- Holds the thick end of an ionisation chamber on the deck of an outdoor rover. A second holder grips the thin end.
- Chamber: aluminium, 96 mm in diameter, 0.45 kg, lying level. It slides in from the front and must come out again for calibration.
- Datum: chamber axis. The deck's top is 65 mm below it. Under the clamp the deck is a 1.5 mm sheet on a channel 15 mm wide with a 1.5 mm web; both may be drilled, and are reached from below.
- A box wall stands 57 mm from the axis on the inner side. The box's top is 28 mm below the axis, and a screw in it, 64 mm from the axis and in line with the clamp, is turned from above. The outer side is free for 97 mm, and tools reach it from above.
- Loads: bumps of 3 g, 13 N in all, and a hand that pulls a cap off the chamber's front with about 30 N.
- 20 a year.

The chamber has to slide in and then be held without dents, which suits a slit ring that one screw closes. Sintered nylon is springy enough for that and softer than the chamber's aluminium. At 20 a year it needs no tool, and ring, ear and foot come out as one piece, dyed black.

The bore is 96 mm, the chamber's own size, so the 3 mm slit has to close only a little before the ring grips all round. The ring is 6 mm thick. That brings its inner side to 54 mm from the axis, 3 mm clear of the box wall as seen from above. An ear on that side would pass over the box, but it would reach 64 mm from the axis and cover the box's screw. The ear with the pinch screw is therefore on the outer side, and the screw goes in from above: a 4.5 mm hole over the slit, and a 3.3 mm pilot for a thread-forming screw under it.

The foot is 36 mm wide and 14 thick, so it stands wholly over the channel. Two pilots, 24 mm apart and 12.5 deep, take screws from below through sheet and channel. The grip against the 30 N pull is to be tested.

CAD program (build123d, mm):

```python
"""Front clamp."""

from build123d import *

UP = (Align.CENTER, Align.CENTER, Align.MIN)
DOWN = (Align.CENTER, Align.CENTER, Align.MAX)
SIDES = (1, -1)  # left, right
CLEAR = {3: 3.4, 4: 4.5, 6: 6.4}
PILOT = {2.9: 2.3, 4.2: 3.3}  # for thread-forming screws in nylon
TOP_Z = 142
LID_T = 2
LID_TOP = TOP_Z + LID_T
POST_L, DECK_T = 35, 1.5
BEARER_WALL = 1.5
DECK_Z = LID_TOP + POST_L + BEARER_WALL
DECK_TOP = DECK_Z + DECK_T
DETECTOR_AT = (-120, 247)
CHAMBER_D = 96
CLAMP_W, CLAMP_WALL, CLAMP_SLIT, CLAMP_FOOT = 14, 6, 3, 36  # the clamp stands over the channel under the deck


def clamp_ear(bore):
    """Where the pinch screw stands, on the outer side of the ring."""
    return -bore / 2 - CLAMP_WALL - 5


bore = CHAMBER_D

foot, ear = DECK_TOP - DETECTOR_AT[1], clamp_ear(bore)
with BuildPart() as clamp:
    with BuildSketch(Plane.XZ):
        Circle(bore / 2 + CLAMP_WALL)
        Rectangle(CLAMP_FOOT, -foot, align=(Align.CENTER, Align.MAX))
        with Locations((ear + 3, -2)):
            RectangleRounded(16, 22, 2)
        Circle(bore / 2, mode=Mode.SUBTRACT)
        with Locations((ear, 0)):
            Rectangle(30, CLAMP_SLIT, mode=Mode.SUBTRACT)
    extrude(amount=CLAMP_W / 2, both=True)
    with Locations((ear, 0, 0)):
        Cylinder(CLEAR[4] / 2, 10, align=UP, mode=Mode.SUBTRACT)
        Cylinder(PILOT[4.2] / 2, 14, align=DOWN, mode=Mode.SUBTRACT)
    with Locations(*[(s * CLAMP_FOOT / 3, 0, foot) for s in SIDES]):
        Cylinder(PILOT[4.2] / 2, 12.5, align=UP, mode=Mode.SUBTRACT)

result = clamp.part
```
